Inside a tracked vehicle's hull, this piece slides along the side wall with the idler's axle, holds the M16 nut (24 mm across flats, 18.8 mm pilot) that clamps the axle with 54 kN, and is drawn rearward by an M8 bolt to tighten the track. The bolt runs parallel to the wall, 29 mm inside its face and level with the axle; with the axle in its normal setting the bolt's thread begins 44.5 mm behind the axle and its lock nut stands 95 mm behind it, and from there the axle moves 15 mm forward and 20 mm back. The bolt pulls with up to 1000 N, and 120 pieces are needed a year.

The piece needs one face on the wall and one across the bolt, so it is an L, laser cut from 8 mm S235 and folded once.

The travel fixes the upright leg. It must start at least 44.5 + 15 = 59.5 mm behind the axle, to stay on the thread, and end before 95 − 20 = 75 mm. I put it from 62 to 70 mm.

Eight millimetres gives the M8 thread a full diameter of length. It is drilled and tapped after bending, so that it stays square to the bolt. At the bend, 1000 N on a lever of 25 mm gives 25 000 / 469 = 53 MPa over the 44 mm width.

The nut's pilot sits in a 19 mm hole. Under the nut, 54 kN on 215 mm² is 250 MPa. That is local pressure, which S235 bears when confined by the plate around it. The inside bend radius is 12 mm, the least that bending tables give for 8 mm S235 folded across the rolling direction, so the blank is cut with its fold that way. A radius of 10 mm would be 2 mm short, and the outside of the bend could crack. The leg is flat from 12 + 8 = 20 mm off the wall, and the thread's edge lies at 25 mm. Those 5 mm are less than the plate's thickness, so a hole laser cut in the blank would be pulled out of round by the fold; that is why this one is drilled afterwards.

The model, in OpenSCAD:

```openscad
// Tension yoke.

$fn = 96;

tub_x = 245;
wall_t = 6;
inner_x = tub_x - wall_t;
WELD_NUT = [24, 13, 18.8, 1.4];  // DIN 929 M16: flats, height, pilot, its height
yoke_w = 44;
yoke_t = 8;
yoke_reach = 70;
yoke_back = 26;
yoke_leg = 46;
draw_x = 210;
draw_hole = 8;
corner_r = 5;
bend_r = 12;  // the least inside radius, with the fold across the rolling direction
eps = 0.1;

function arc(centre, r, from, to, steps = 24) =
    [for (i = [0 : steps])
        let (a = from + (to - from) * i / steps)
        centre + r * [cos(a), sin(a)]];

// The folded sheet from the side, x along and z up.
module side_profile() {
    outer_r = bend_r + yoke_t;
    hinge = [yoke_reach - outer_r, outer_r];
    polygon(concat(
        [[-yoke_back, 0]],
        arc(hinge, outer_r, -90, 0),
        [[yoke_reach, yoke_leg], [yoke_reach - yoke_t, yoke_leg]],
        arc(hinge, bend_r, 0, -90),
        [[-yoke_back, yoke_t]]
    ));
}

// A strip of the yoke's width with a rounded end at x = 0, straight for at least the length.
module strip(length) {
    translate([corner_r, corner_r - yoke_w / 2])
        offset(r = corner_r)
            square([length, yoke_w - 2 * corner_r]);
}

module yoke_sheet() {
    difference() {
        intersection() {
            rotate([90, 0, 0])
                linear_extrude(yoke_w + 2, center = true)
                    side_profile();

            // rounded corners at the back
            translate([-yoke_back, 0, -1])
                linear_extrude(yoke_leg + 2)
                    strip(yoke_back + yoke_reach);

            // rounded corners at the top of the leg
            translate([-yoke_back - 1, 0, yoke_leg])
                rotate([0, 90, 0])
                    linear_extrude(yoke_back + yoke_reach + 2)
                        strip(yoke_leg);
        }

        // weld nut pilot
        translate([0, 0, -eps])
            cylinder(d = WELD_NUT[2] + 0.2, h = yoke_t + 2 * eps);

        // draw hole
        translate([yoke_reach - yoke_t - eps, 0, inner_x - draw_x])
            rotate([0, 90, 0])
                cylinder(d = draw_hole, h = yoke_t + 2 * eps);
    }
}

yoke_sheet();
```
